Design the right foot and shin of a toy robot. Datum: calf axis, 68.5 mm above the floor, at the shin armour's outer face; mm.

1. The armour has an 11.9 socket, 2.6 deep to the screw's nut, a keyway below it 6.4 wide reaching 10, and a 5.2 hole 19 down, in a 1.7 web whose face is 0.8 inward. Foot and armour must act as one.
2. On a smaller robot an 11.9 socket 3.8 deep lies in a knee drum of radius 14.7, which must be cleared. There the foot swings 60° back: a sector reaching 10.2 takes the place of the keyway, and stops a key 6 wide at both ends.
3. An 8 mm screw passes along the axis.
4. A cover closes the outside, 5.3 outward. It takes two 2.3 × 6 steel screws from this part, 12 back, 23.5 down, and 5.5 forward, 24.5 down. Its bosses for them, 4.8 across, reach 1.5 into this part.
5. The thigh's middle is 19.2 inward. The armour's lower edge is 34.5 above the floor.
6. The 430 g figure, its weight 9 forward with an arm raised, must stand with 65 g held 133 forward.
7. 67 N may act at the sole.

Yearly need: 100,000.

Standing comes first. The sole reaches 46.5 mm ahead of the calf axis. The held 65 g then tips with 65 × 87 g mm, against about 430 × 37 from the figure. The whole foot is 111.5 mm long and about 48 mm wide, with the sole's middle 3.5 mm outside the thigh's.

It is one ABS moulding, opened from above and below, with a side core on each side of the upright. The foot is hollow and open underneath, with two cross ribs. Its instep stays at least 3 mm under the armour.

The upright is 5.3 mm thick and hollowed from outside. Towards the armour it has an 11.6 mm spigot with a lug, and a 5 mm pin 19 mm lower. On the knee drum that pin passes 1.8 mm below the rim.

67 N fore and aft at the sole loads the pin with 67 × 68.5 / 19 = 242 N. The armour's web bears on it 1.5 mm from its root: 12 MPa in shear and about 30 MPa in bending at its root. Aslant at the heel's end, 94 mm from the calf axis, 67 N makes 67 × 94 / 19 = 331 N: 17 MPa and about 40 MPa. ABS yields at about 42, which leaves hardly any margin, so this is to be tested.

On the knee drum the lug is the stop, and there the part as drawn misses need 7. The lug's flank bears on 4.2 × 2.3 mm, 7.2 mm from the axis. Fore and aft, 67 × 68.5 / 7.2 = 637 N makes 66 MPa; aslant at the heel's end, 67 × 94 / 7.2 = 875 N makes about 90. Both are over yield. The foot must get a second lug opposite the first, and both must reach 10.8 mm. Each then bears on 5.2 × 2.3 mm, 7.75 mm from the axis, with 67 × 94 / (2 × 7.75) = 406 N: 34 MPa. Armour and drum must make room for both lugs.

CAD program (FreeCAD, mm):

```python
"""Right foot, drawn as the left one and mirrored at the end.

x runs from the robot's middle to its left side, y to its back, z up from the floor.
The brief's datum lies at (53.7, 2, 68.5) on the left foot, and at (-53.7, 2, 68.5) on the result.
"""

import math
import FreeCAD as App
import Part
from FreeCAD import Vector

# drawing planes: their x, y and z are an outline's two axes and its height
FRONT = App.Placement(Vector(0, 0, 0), App.Rotation(Vector(1, 0, 0), 90))
SIDE = App.Placement(Vector(0, 0, 0), App.Rotation(Vector(1, 1, 1), 120))
PLAN = App.Placement()
WALL, COVER, RIB = 1.5, 1.3, 1.2  # COVER: walls that carry no joint
DRAFT = math.tan(math.radians(1))
EDGE = 0.7
PLAY = 0.2
FAR = 70
CALF_Y = 2
CALF_Z = 68.5
BORE_D = 8.4
LEAD_IN = 0.5
SPIGOT_D = 11.6
SHORT_SPIGOT_L = 2.3
LUG = (9.8, 6)
TAP_D = 2.3
SHORT_TAP_SEAT = 2.8
BOSS_D = 5
BOSS_LIP = 1.5
WELL_D = 5
KEY_DROP, KEY_D = 19, 5  # the pin that keys this foot to the armour; on the smaller robot it passes under the knee drum
WEB_X = 51
FOOT_X = 38
ANKLE_X = 53.7
SHIN_SEAM = 59
EYE_R = 11
SOLE, SOLE_STEPS = [(13.5, -40), (16.5, -22), (22, -13), (22.6, 26), (17.5, 61), (11, 67)], [(4.5, 0), (12, 3.6)]
TOE, TOE_STEPS = [(14.2, -44.5), (17, -21), (13, -12)], [(3.8, 0), (14.2, (5, 2, 2, 2, 5, 11.5))]
INSTEP_ROWS = [(-32, 13.5, 16), (-20, 16.5, 23.5), (-8, 19, 28), (4, 19.6, 30), (16, 20, 31), (28, 19.6, 29.5), (40, 18, 24.5), (52, 16, 14)]
FLANK = [(21, -12, 3), (12, -32, 3), (8, -32, 3), (8, -10, 3),
         (11, -29.5, 14.8), (8, -29.5, 14.8), (12.4, -24, 17.4), (8, -24, 17.4)]
FLANK_FACES = [(0, 1, 2, 3), (2, 3, 7, 5), (1, 2, 5, 4), (4, 5, 7, 6), (3, 7, 6), (3, 6, 0), (0, 1, 4), (0, 4, 6)]
ANKLE_BLOCK, ANKLE_BLOCK_STEPS = [(12.6, 1), (24, -8), (32, -8), (32, 27), (14, 27)], [(19, (2.6, 1, 1, 1, 1.6)), (22.5, (4.6, 3, 2, 3, 4.4))]
GUSSET = [(40, 5), (57, 5), (57, 42), (40, 23)]
INSTEP_PANEL = [(8.6, -27.5), (9.4, -6), (7, 14)]
INSTEP_BLOCKS = [[(-7, -26), (-1, -26), (-1, -22), (-7, -22)], [(1, -26), (7, -26), (7, -19), (4, -19), (1, -23)],
                 [(-7.4, -20), (-2, -20), (2, -15), (2, -8), (-7.4, -8)], [(4.4, -16.5), (7.6, -16.5), (7.6, -3), (4.4, -6)],
                 [(-7, -5), (2, -5), (5, 0), (5, 10), (-5.5, 10)]]
HEEL_LINES = (33.5, 38, 42.5)
SHIN = [(-11, 13.5), (12, 13.5), (27, 18), (32, 27), (26, 46), (12.4, 71.5), (-8.8, 69), (-12, 50)]
SHIN_SCREWS = [(14, 45), (-3.5, 44)]


def both(half):
    """A symmetric outline from its right half."""
    return half + [(-u, v) for u, v in reversed(half) if u]


def oblong(u0, u1, v0, v1):
    return [(u0, v0), (u1, v0), (u1, v1), (u0, v1)]


def inset(points, by):
    """The outline with its edges moved inward, all alike or edge by edge."""
    edges = list(zip(points, points[1:] + points[:1]))
    turn = math.copysign(1, sum(p[0] * q[1] - q[0] * p[1] for p, q in edges))
    lines = []
    for (p, q), d in zip(edges, by if isinstance(by, tuple) else [by] * len(edges)):
        a, b = turn * (p[1] - q[1]) / math.dist(p, q), turn * (q[0] - p[0]) / math.dist(p, q)
        lines.append((a, b, a * p[0] + b * p[1] + d))
    return [((c * e - b * f) / (a * e - b * d), (a * f - c * d) / (a * e - b * d)) for (a, b, c), (d, e, f) in zip(lines[-1:] + lines, lines)]


def polyhedron(faces):
    """A solid from the corners of its flat faces."""
    return Part.makeSolid(Part.makeShell([Part.Face(Part.makePolygon(corners + corners[:1])) for corners in faces]))


def tiers(plane, rows):
    """A flat-faced loft through (height, outline) rows."""
    rings = [[plane.multVec(Vector(u, v, h)) for u, v in points] for h, points in rows]
    walls = [[a[k - 1], a[k], b[k], b[k - 1]] for a, b in zip(rings, rings[1:]) for k in range(len(a))]
    return polyhedron([rings[0], *walls, rings[-1]])


def prism(plane, points, start, end, draft=0.0):
    return tiers(plane, [(start, points), (end, inset(points, abs(end - start) * draft))])


def softened(solid, radius=EDGE):
    """The solid with its edges rounded, but for those of its rim on the floor."""
    return solid.makeFillet(radius, [e for e in solid.Edges if abs(e.CenterOfMass.z) > 0.01])


def mound(plane, points, steps, wall=0.0):
    """A bevelled body that stands on the plane; with wall, the room inside it."""
    rows = [(0, (wall,) * len(points))]
    for k, (high, by) in enumerate(steps, 1):
        (low, before), last = rows[-1], k == len(steps)
        high, more = high - (wall if last else wall / 2), wall / 2 if last else wall
        rows.append((high, tuple(max(b + more, a + (high - low) * DRAFT) for a, b in zip(before, by if isinstance(by, tuple) else [by] * len(points)))))
    solid = tiers(plane, [(h, inset(points, by)) for h, by in rows]).removeSplitter()
    return solid if wall else softened(solid)


def turned(plane, at, profile):
    """A (radius, height) profile revolved about the plane's normal through at."""
    points = [plane.multVec(Vector(at[0], at[1] - r, h)) for r, h in profile]
    face = Part.Face(Part.makePolygon(points + points[:1]))
    return face.revolve(plane.multVec(Vector(at[0], at[1], 0)), plane.Rotation.multVec(Vector(0, 0, 1)), 360)


def pin(plane, at, d, start, end, draft=DRAFT):
    """A round pin, d across at its start, that narrows toward its end; a negative draft widens it."""
    return turned(plane, at, [(0, start), (d / 2, start), (d / 2 - abs(end - start) * draft, end), (0, end)])


def joined(first, *others, less=(), within=()):
    body = first
    for other in others:
        body = body.fuse(other)
    for other in within:
        body = body.common(other)
    for other in less:
        body = body.cut(other)
    return body.removeSplitter()


def hull(plane, rows, wall=0.0, full=0.57):
    """A smooth half body on the plane, lofted along the plane's second axis through (place, half width, height) rows."""
    sections = []
    for k, (v, half, high) in enumerate(rows):
        a, b = rows[max(k - 1, 0)], rows[min(k + 1, len(rows) - 1)]
        half, high = (size - wall * math.hypot(1, (b[i] - a[i]) / (b[0] - a[0])) for i, size in ((1, half), (2, high)))
        corners = [(half, 0), (half - 0.04 * high, full * high), (full * half, high), (0, high)]
        edges = []
        for s in (1, -1):
            quarter = Part.BezierCurve()
            quarter.setPoles([plane.multVec(Vector(s * u, v, h)) for u, h in corners[::s]])
            edges.append(quarter.toShape())
        edges.append(Part.makeLine(plane.multVec(Vector(-half, v, 0)), plane.multVec(Vector(half, v, 0))))
        sections.append(Part.Wire(edges))
    return Part.makeLoft(sections, True, False, False, 8)


def sunk(skin, plane, outlines, depth, start=1.0):
    """Cutters for lines and panels that follow the skin."""
    return joined(*[prism(plane, points, start, FAR) for points in outlines], less=[skin.translated(Vector(0, 0, -depth))])


def spigot(plane, at, start, end, angles, d=SPIGOT_D, lug=LUG):
    """A joint's spigot with its stop lugs, which point along the angles."""
    way = math.copysign(1, end - start)
    normal = plane.Rotation.multVec(Vector(0, 0, 1))
    disc = Part.makeCylinder(lug[0], abs(end - start), plane.multVec(Vector(at[0], at[1], min(start, end))), normal)
    lugs = []
    for angle in angles:
        c, s = math.cos(math.radians(angle)), math.sin(math.radians(angle))
        outline = [(at[0] + u * c - v * s, at[1] + u * s + v * c) for u, v in oblong(0, 2 * lug[0], -lug[1] / 2, lug[1] / 2)]
        lugs.append(prism(plane, outline, start, end).common(disc))
    return joined(turned(plane, at, [(0, start), (d / 2, start), (d / 2, end - 0.4 * way), (d / 2 - 0.4, end), (0, end)]), *lugs)


EYE, SHIN_PARTING = (CALF_Y, CALF_Z), App.Placement(Vector(SHIN_SEAM, 0, 0), SIDE.Rotation)
ANKLE = [(SHIN[-1][0] - 0.7, 3), (SHIN[3][0] + 0.5, 3), *SHIN[3:]]


def shin_hollow():
    """The room in the foot's upright, which the cover closes."""
    bosses = [pin(SIDE, at, WELL_D + 2 * RIB, SHIN_SEAM + 1, ANKLE_X, 0) for at in SHIN_SCREWS] + [pin(SIDE, EYE, BORE_D + 2 * WALL, SHIN_SEAM + 1, ANKLE_X, 0)]
    floor = ANKLE_X + WALL + 0.6
    return joined(prism(SIDE, inset(SHIN, WALL), SHIN_SEAM + 0.01, floor, DRAFT), pin(SIDE, EYE, 2 * (EYE_R - WALL), SHIN_SEAM + 0.01, floor), less=bosses)


def shin_pins():
    shank, lip = TAP_D / 2 + 0.15, BOSS_D / 2 + PLAY / 2
    screws = [turned(SHIN_PARTING, at, [(0, 1), (lip, 1), (lip, -BOSS_LIP), (shank, -BOSS_LIP), (shank, -SHORT_TAP_SEAT), (0, -SHORT_TAP_SEAT)])
              for at in SHIN_SCREWS]
    return [*screws, pin(SIDE, EYE, BORE_D, SHIN_SEAM + 1, 40, 0)]  # the bore runs on through the spigot


def shin_wells():
    return [pin(SHIN_PARTING, at, WELL_D, -SHORT_TAP_SEAT, -6, 0) for at in SHIN_SCREWS]


def foot_blank():
    """The foot and its upright, before the side cores."""
    floor = App.Placement(Vector(FOOT_X, 0, 0), App.Rotation())
    ends = lambda wall: prism(floor, oblong(-30, 30, INSTEP_ROWS[0][0] + 0.3 + wall, INSTEP_ROWS[-1][0] - 0.3 - wall), 0, 40, 0.15)
    instep = lambda wall: joined(hull(floor, INSTEP_ROWS, wall, 0.72), within=[ends(wall)])
    gusset = lambda wall: joined(prism(FRONT, inset(GUSSET, wall), -40, 20), within=[prism(SIDE, inset(ANKLE, wall + 0.3), 30, FAR)])

    skin = instep(0)
    panel = joined(sunk(skin, floor, [both(INSTEP_PANEL)], 0.6, 12), less=[prism(floor, block, 10, FAR) for block in INSTEP_BLOCKS])
    foot = joined(skin, less=[panel])

    sole = mound(floor, both(SOLE), SOLE_STEPS)
    foot = joined(foot, joined(sole, less=[sunk(sole, floor, [oblong(19, 21.6 - 0.14 * (y - 26), y, y + 2) for y in HEEL_LINES], 1)]))
    foot = joined(foot, mound(floor, both(TOE), TOE_STEPS))
    for s in (1, -1):
        corners = [Vector(FOOT_X + s * x, y, z) for x, y, z in FLANK]
        foot = joined(foot, polyhedron([[corners[k] for k in face] for face in FLANK_FACES]))
    foot = joined(foot, mound(PLAN, ANKLE_BLOCK, ANKLE_BLOCK_STEPS))
    foot = joined(foot, gusset(0))
    foot = joined(foot, joined(prism(SIDE, ANKLE, ANKLE_X, SHIN_SEAM), pin(SIDE, EYE, 2 * EYE_R, ANKLE_X, SHIN_SEAM, 0)))

    room = joined(instep(WALL + 0.3), mound(floor, both(SOLE), SOLE_STEPS, WALL), mound(floor, both(TOE), TOE_STEPS, COVER),
                  mound(PLAN, ANKLE_BLOCK, ANKLE_BLOCK_STEPS, COVER), gusset(WALL))
    ribs = [prism(PLAN, oblong(0, FAR, y, y + COVER), 9, 35, -0.01) for y in (-12, 20)]
    room = joined(room, less=[prism(PLAN, oblong(ANKLE_X + 0.4, FAR, -15, 35), SOLE_STEPS[-1][0] - 2.6, 45, -DRAFT), *ribs])
    return joined(foot, less=[room])


def make_left_foot():
    foot = joined(foot_blank(), spigot(SIDE, EYE, ANKLE_X + 0.5, ANKLE_X - SHORT_SPIGOT_L, [-90]))  # for armour or thigh
    r = KEY_D / 2
    key = turned(SIDE, (CALF_Y, CALF_Z - KEY_DROP), [(0, ANKLE_X + 0.5), (r, ANKLE_X + 0.5), (r, WEB_X + LEAD_IN), (r - LEAD_IN, WEB_X), (0, WEB_X)])
    return joined(foot, key, less=[shin_hollow(), *shin_pins(), *shin_wells()])


piece = make_left_foot()

result = piece.mirror(Vector(0, 0, 0), Vector(1, 0, 0))
Part.show(result)
```
